The hub joins a handle outside a steel cover to a drive plate inside it, and is the handle's bearing. It belongs to an indoor busway switch unit; we need 3,000 a year.

Heights are from the cover's outer face, positive outwards.

- The cover is 1.5 mm thick with a 25 mm hole.
- Outside lies a nylon washer, 25 x 32 x 2, and on it the handle, at +2.
- Inside, a wave washer, 25 x 31, presses on the cover with 35 N when squeezed to 1.2 mm. It holds the handle where it is left and earths it.
- The drive plate's upper face must be at -5.5.
- Two M5 screws, 6 mm each side of the axis, come up through drive plate and hub into the handle.
- A padlock nose passes down beside the hub, 17.8 mm from the axis.

The handle can be pulled outwards with 350 N, and turned with 100 N at 49 mm, which is 4.9 Nm.

A round part with one step, a running fit and two holes is quickly turned from bar. Free-cutting steel suits that, and zinc plating keeps the earth path conductive.

The spigot is 24.6 mm in diameter, 0.4 mm smaller than the cover's hole. Its length is the stack that it passes through: 1.2 + 1.5 + 2 = 4.7 mm. The screws therefore clamp the handle on solid steel, while the wave washer keeps its set height and the handle still turns. A spigot too short would press the wave washer flat and lock it.

The flange sits inside the cover, so an outward pull cannot draw the hub out even if the cover's washer flattens. At 32 mm it covers the whole wave washer and still passes 1.8 mm from the padlock nose. Its 2.8 mm thickness brings the drive plate to its level.

The 5.5 mm screw holes leave 3.5 mm of steel to the spigot's edge. At 4.9 Nm each screw carries 4,900 / 12 = 408 N sideways, if friction gives no help.

CAD program (OpenSCAD, mm):

```openscad
// Hub. z = 0 is the flange's face on the drive plate, at -5.5 from the cover's outer face; z points outwards.

$fn = 96;

M5_CLEAR = 5.5;
HUB_BORE = 25;
HUB_D = 32;
HUB_PITCH = 12;
HUB = [[HUB_D, 2.8], [HUB_BORE - 0.4, 4.7]];  // flange and spigot

eps = 0.01;

// A round piece from its [diameter, length] steps, up from z = start.
module stepped(steps, start = 0, i = 0) {
    if (i < len(steps)) {
        translate([0, 0, start])
            cylinder(d = steps[i][0], h = steps[i][1]);
        stepped(steps, start + steps[i][1], i + 1);
    }
}

difference() {
    stepped(HUB);
    for (x = [-HUB_PITCH / 2, HUB_PITCH / 2])
        translate([x, 0, -eps])
            cylinder(d = M5_CLEAR, h = HUB[0][1] + HUB[1][1] + 2 * eps);
}
```
